- Closes one side of the gearbox tower on a robot's head, and hides the recess between the tower's foot and the stepped lid under it.
- Datum: x from the tower's shaft axis, z from the lid's lowest top face.
- Tower side: flat, x −92 to 55, up to z 93. M3 threads, 6 mm deep, at z 88 and x −88, −28 and 31.
- Tower foot: at z 16, on a plinth set back 3 mm from the side face.
- Lid: its top lies at z 30 left of x −78, at z 16 from there to x −29, and at z 0 to the right.
- End of tower: carries a 1 mm sheet on its face at x 55, whose raw edge should not show.
- No load beyond handling. Dusty hall. 60 pieces a year.

Nothing loads this piece, so it is a flat sheet of 1 mm aluminium 6061-T6, cut by laser with no bends. At this volume a stepped outline costs only cutting time and needs no tool.

The lower edge follows the lid's three levels with a gap of 0.5 mm. That hides the recess, yet the sheet never rests on the lid, so it cannot be pushed out of line by it. The lower corner of each step is rounded.

The right edge runs to x 56, 1 mm past the tower, and so covers the raw edge of the end sheet. The top edge is flush with the tower at z 93.

Three 3.4 mm holes match the M3 threads along the top. The lower part hangs free against the tower's flat side.

The model, in build123d:

```python
"""Tower cover. Drawn flat, with the height as its y: y is 115 at the lid's lowest top face, where the brief's z is 0."""

from build123d import *

CLEARANCE = {3: 3.4, 4: 4.5, 5: 5.5, 6: 6.6, 8: 9, 10: 11, 12: 13.5, 16: 17.5}
LID_TOP, LID_PADS = 115, {131: (-200, -29, 66), 145: (-184, -78, 54)}  # top: from x, to x, half width
BLOCK_TOP = 208
TOWER_FROM = -92
TOWER_TO = 55
COVER_T, COVER_GAP, COVER_SCREW_Z = 1, 0.5, 203  # sheet covers on the tower's sides and end
COVER_SCREWS = [(x, COVER_SCREW_Z) for x in (-88, -28, 31)]


def outline(points):
    area = sum(a[0] * b[1] - a[1] * b[0] for a, b in zip(points, [*points[1:], points[0]]))
    with BuildSketch() as flat:
        Polygon(*[p[:2] for p in (points if area > 0 else points[::-1])], align=None)
        for x, y, size in [p for p in points if len(p) > 2]:
            corner = flat.vertices().sort_by_distance((x, y, 0))[0]
            if size > 0:
                fillet(corner, size)
            else:
                chamfer(corner, -size)
    return flat.sketch


(low, (_, first, _)), (high, (_, second, _)) = LID_PADS.items()
steps = [(second, high), (second, low, 4), (first, low), (first, LID_TOP, 3)]
with BuildPart() as cover:
    with BuildSketch():
        add(outline([(TOWER_FROM, BLOCK_TOP), (TOWER_FROM, high + COVER_GAP, 4), *[(x + COVER_GAP, z + COVER_GAP, *r) for x, z, *r in steps],
                     (TOWER_TO + COVER_T, LID_TOP + COVER_GAP), (TOWER_TO + COVER_T, BLOCK_TOP)]))
        with Locations(*COVER_SCREWS):
            Circle(CLEARANCE[3] / 2, mode=Mode.SUBTRACT)
    extrude(amount=COVER_T)

result = cover.part
```
